Each handle of a bolt cutter ends in a steel tang that needs a rigid plastic grip body. Datum: the handles' hinge, x rearward, y outward.

- Tang: a channel 9.8 mm wide, open inward, ending at x = 110. Its back is at y = 21.5. Its inner edges taper from y = 7.2 at x = 35 to 8.5 at the end, with 0.5 mm barbs at x = 85 and 95, steep in front.
- The grip pushes on from the rear and must stay on. Ahead of x = 31 the handle carries a stop on its inner side.
- Hand load: 300 N at x = 130.
- Soft pads are moulded over the back and the inner face, flush.
- A 1.4 mm wire latch pivots at (130.8, 9.6) and drops into the opposite grip, where its crossbar rests at (134.5, 12.2). Both grips are alike. A squeeze must push the bar out rearward.
- The latch's legs are 12.8 mm apart inside.
- -10 to 50 °C, wet. 200,000 a year.

Polypropylene of an impact grade stays tough in frost, stands water and oil, and moulds quickly at this quantity. The body is 16.4 mm thick, thinning to 12.8 mm at the end so that the latch's legs fit over it.

The long socket needs draft, which would leave the tang loose at the front. Four ribs with undrafted crests are therefore crushed by 0.15 mm against the cheeks along the tang. The socket is also 0.1 mm tight on the back and on the inner edges. Two windows catch the barbs; they run through the thickness, in line with the mould's opening.

Recesses 1.2 mm deep, ending in steps, take the pads.

The latch turns in a 1.6 mm cross hole. Its slot is 2.2 mm wide at the root, and the outer wall flares 17° toward the mouth, so a squeeze slides the bar out. Rounded prong tips lead the legs on.

CAD program (CadQuery, mm):

```python
"""Grip core."""

import cadquery as cq
from math import cos, radians, sin, tan

JAW_T = 5.5
SHEET = 2
BEND_R = 1.8
GAP = JAW_T + 0.3
SIDE = GAP / 2 + SHEET
BACK = 21.5
INNER = 7.2
TANG_START, TANG_END, TANG_DRAFT = 35, 110, 0.5  # a wedge that seats in the grip's drafted socket
TANG_INNER = INNER + 2 * (TANG_END - TANG_START) * tan(radians(TANG_DRAFT))
BARBS_X, BARB_H, BARB_FACE, BARB_RAMP = (85, 95), 0.5, 0.3, 3  # teeth on the tang that keep the grip on
GRIP_H, GRIP_INNER, GRIP_R, GRIP_EDGE, DRAFT = 8.2, 4.7, 2.5, 1.2, 1.5  # half thickness, inner face, its corner, other edges
GRIP_ROWS = [(22, 25.7, 8), (30, 27.6, 8), (38, 28.2, 8), (46, 26.7, 8), (54, 24.7, 8),  # x, back, its radius
             *[(x, 24.3, 8) for x in range(62, 119, 8)], (126, 23.7, 7.8), (132, 22.7, 7.2),
             (136, 21.3, 6.6), (138.5, 19.5, 6.2), (140, 17.2, 6), (140.6, 15.2, 5.8)]
MOUTH, MOUTH_SLANT = (35.5, GRIP_INNER), 28
END_H, END_R, STEP_AT, STEP_SLANT, STEP_SLOPE = 6.4, 3.5, (125.5, GRIP_INNER), 27, 35
EYE, EYE_D = (130.8, 9.6), 1.6
SLOT_X, SLOT_Y, SLOT_W, SLOT_MOUTH = 133.6, 11.4, 2.2, (140, 15.6)  # the outer wall flares from the root, so a squeeze cams the loop out
END_OUTLINE = [(115, 4.4, 0), (130, 4.4, 8), (143, SLOT_Y, 1.2), (SLOT_X, SLOT_Y, 0.8), (SLOT_X, SLOT_Y + SLOT_W, 0.8),
               (*SLOT_MOUTH, 1.5), (SLOT_MOUTH[0], 27, 0), (115, 27, 0)]
SOCKET_END, SHOULDER, SQUEEZE = 127, 0.6, 0.1  # the squeeze stretches the socket on the tang's back and edges
RIBS_Y, RIB_START, RIB_LEAD, CRUSH = (11, 16), 36, 2, 0.15  # ribs that grip both cheeks along the whole tang
RIB_ROOT, RIB_H, RIB_FLANK = 2, 1.2, 60
SOCKET_TIP = [(132.5, 15.2, 20.4, 3.9), (136, 16, 18.8, 3.2)]  # cores out the end: x, inner, back, side
WINDOW_L, WINDOW_W, WINDOW_LAP = 3.8, 1.5, 0.3  # the barbs catch in windows under the inner pad, whose rubber fills them
PAD_T = 1.2
OUTER_PAD = [(30, 32, 0), (40.5, 10.5, 8), (91, 18.3, 60), (110, 14.5, 4), (126, 31, 0)]
INNER_PAD = [(68, 2, 0), (68, 7, 1), (91, 19.5, 45), (116, 7, 1), (116, 2, 0)]


def rounded(rows):
    """A face from corners (x, y, radius)."""
    face = cq.Face.makeFromWires(cq.Wire.makePolygon([cq.Vector(x, y, 0) for x, y, _ in rows], close=True))
    for x, y, radius in rows:
        if radius:
            corner = min(face.Vertices(), key=lambda v: (v.Center() - cq.Vector(x, y, 0)).Length)
            face = face.fillet2D(radius, [corner])
    return face


def barb(x):
    """Corners of one tooth on the tang's tapered edge: steep side to the front, ramp to the rear."""
    rise = 2 * tan(radians(TANG_DRAFT))
    return [(x + dx, INNER + (x + dx - TANG_START) * rise - high, 0) for dx, high in ((-BARB_FACE, 0), (0, BARB_H), (BARB_RAMP, 0))]


def grip_loft(inset):
    """The grip's upper half, so far under its skin: flat inner face and top, half-round back."""
    sections = []
    lean = tan(radians(DRAFT))
    for x, back, radius in GRIP_ROWS:
        inner, back, top, big, small = GRIP_INNER + inset, back - inset, GRIP_H - inset, radius - inset, GRIP_R - inset
        section = (
            cq.Workplane("YZ", origin=(x, 0, 0))
            .bezier([(back, 0), (back - top * lean, top - 0.45 * big), (back - 0.45 * big, top), (back - big, top)])
            .lineTo(inner + small, top)
            .bezier([(inner + small, top), (inner + 0.5 * small, top), (inner + (top - 0.5 * small) * lean, top - 0.5 * small),
                     (inner + (top - small) * lean, top - small)])
            .lineTo(inner, 0)
            .close()
        )
        sections.append(section.val())
    return cq.Workplane(obj=cq.Solid.makeLoft(sections))


def grip_skin():
    """Upper half of the whole grip: slanted mouth, thinner end with slot and eye."""
    limit = cq.Workplane("XY").add(rounded(END_OUTLINE)).extrude(END_H, taper=DRAFT).faces(">Z").edges().fillet(0.7)
    # the prongs' rounded tips lead the loop's legs on
    tips = cq.Workplane("XY").box(2 * GRIP_ROWS[-1][0], 60, 2 * END_H + 0.4).edges("|Y").fillet(END_R)
    slant = radians(STEP_SLANT)
    step = (
        cq.Workplane(cq.Plane((*STEP_AT, END_H), (cos(slant), -sin(slant), 0), (-sin(slant), -cos(slant), 0)))
        .polyline([(0, 0), (-5, 5 * tan(radians(STEP_SLOPE))), (-130, 5), (-130, -END_H), (0, -END_H)])
        .close()
        .extrude(90, both=True)
    )
    limit = limit.intersect(tips).union(step)

    slant = radians(MOUTH_SLANT)
    mouth = cq.Plane((*MOUTH, 0), (-sin(slant), cos(slant), 0), (cos(slant), sin(slant), -tan(radians(DRAFT))))
    skin = (
        grip_loft(0)
        .intersect(cq.Workplane(mouth).rect(200, 200).extrude(200))
        .faces("<X")
        .edges()
        .filter(lambda edge: edge.Center().z > 0.1)
        .fillet(GRIP_EDGE)
        .intersect(limit)
    )
    eye = cq.Workplane("XY").moveTo(*EYE).circle(EYE_D / 2).extrude(GRIP_H, taper=-DRAFT / 2)
    funnel = cq.Solid.makeCone(EYE_D / 2, EYE_D / 2 + 0.6, 1.2, pnt=cq.Vector(*EYE, END_H - 0.6), dir=cq.Vector(0, 0, 1))
    return skin.cut(eye).cut(cq.Workplane(obj=funnel))


def layer(plan, depth, draft):
    """All that stands over a plan, down to that depth under the grip's skin."""
    return cq.Workplane("XY").add(plan).extrude(GRIP_H + 1, taper=-draft).cut(grip_loft(depth))


def bed(pad):
    return layer(rounded(pad), PAD_T, DRAFT)


def inner_bed():
    room = bed(INNER_PAD)
    for x in BARBS_X:
        front, _, rear = barb(x)
        middle, top = (front[0] + rear[0]) / 2, front[1] + WINDOW_LAP
        left, right, bottom = middle - WINDOW_L / 2, middle + WINDOW_L / 2, top - WINDOW_W
        window = rounded([(px, py, WINDOW_LAP) for px, py in ((left, bottom), (right, bottom), (right, top), (left, top))])
        room = room.union(cq.Workplane("XY").add(window).extrude(GRIP_H, taper=-DRAFT / 2))
    return room


def rib(y):
    """A crush rib in the socket: its crest is parallel to the cheek, its flanks are drafted and it starts with a ramp."""
    sections = []
    flank = RIB_H / tan(radians(RIB_FLANK))
    for x, crest in ((RIB_START - RIB_LEAD, SIDE + RIB_H), (RIB_START, SIDE - CRUSH), (TANG_END + 1, SIDE - CRUSH)):
        grow = (x - RIB_START) * tan(radians(TANG_DRAFT))
        middle, half = y + grow, RIB_ROOT / 2 + grow
        section = (
            cq.Workplane("YZ", origin=(x, 0, 0))
            .polyline([(middle - half + flank, crest), (middle + half - flank, crest),
                       (middle + half, crest + RIB_H), (middle - half, crest + RIB_H)])
            .close()
        )
        sections.append(section.val())
    return cq.Workplane(obj=cq.Solid.makeLoft(sections, True))


def socket():
    """Room for the tang, drafted all round: its back lies along the handle's, and the tang ends on a shoulder."""
    rows = []
    for x, less in ((0, 0), (TANG_END, 0), (TANG_END + 0.2, SHOULDER), (SOCKET_END, SHOULDER)):
        grow = (TANG_END - x) * tan(radians(TANG_DRAFT))
        rows.append((x, TANG_INNER + SQUEEZE - 2 * grow, BACK - SQUEEZE, SIDE - SQUEEZE + grow - less, BEND_R + SHEET + grow - less))
    sections = []
    for x, inner, back, side, radius in rows + [(*row, row[3] - 1) for row in SOCKET_TIP]:
        face = rounded([(inner, -side, 0), (back, -side, radius), (back, side, radius), (inner, side, 0)])
        sections.append(face.moved(cq.Location(cq.Plane.named("YZ", (x, 0, 0)))).outerWire())
    room = cq.Workplane(obj=cq.Solid.makeLoft(sections, True))
    for y in RIBS_Y:
        ridge = rib(y)
        room = room.cut(ridge).cut(ridge.mirror("XY"))
    return room


core = grip_skin().cut(bed(OUTER_PAD)).cut(inner_bed()).mirror("XY", union=True).cut(socket())

result = core
```
